In the robot's wrist a bevel gear sits on a slim bearing, and its depth in mesh has to be set at assembly to within 0.02 mm. Design the piece that sets it.

It goes between the gear's shoulder and the bearing's inner ring. The gear's journal is 69.97 mm in diameter and its shoulder 75 mm, with a 0.5 mm chamfer. The inner ring has a 70 mm bore, also chamfered by 0.5, and an outside diameter of 75.7 mm; beyond that are the rollers and the outer ring, which must not be touched. The space is 0.5 mm at nominal sizes. Six M4 screws clamp the stack with about 24 kN in all. It runs in grease. Two for each wrist: 600 a year.

Castings and gears vary by more than 0.02 mm, so the thickness has to be chosen for each wrist. That calls for a plain ring from shim stock, kept in 0.02 mm steps round 0.5 mm. Stainless 304 strip comes rolled to thickness and doesn't rust in the drawer.

The bore is 70.2 mm: it slips over the journal and stays nearly central. The outside is 75 mm, equal to the shoulder and inside the inner ring's 75.7, so it can't rub on the rollers or the outer ring.

Between the two chamfers, a land from 71 to 74 mm carries the clamp force: 24,000 N on 342 mm² is 70 MPa, which the strip bears without setting. Laser cutting suits a ring only 2.4 mm wide and needs no die for each thickness. It leaves a burr, and the strip itself can be off by a whole step, so each ring is deburred on both faces, measured with a micrometer and sorted by its true thickness.

The part in CadQuery (millimetres):

```python
"""Turn shim."""

import cadquery as cq

WIDE_PLAY = 0.2
SHIM = 0.5  # nominal; picked at assembly to set the gear's depth in mesh

bore = 70
shim = (
    cq.Workplane("XY")
    .circle(bore / 2 + 2.5)
    .circle((bore + WIDE_PLAY) / 2)
    .extrude(SHIM)
)

result = shim
```
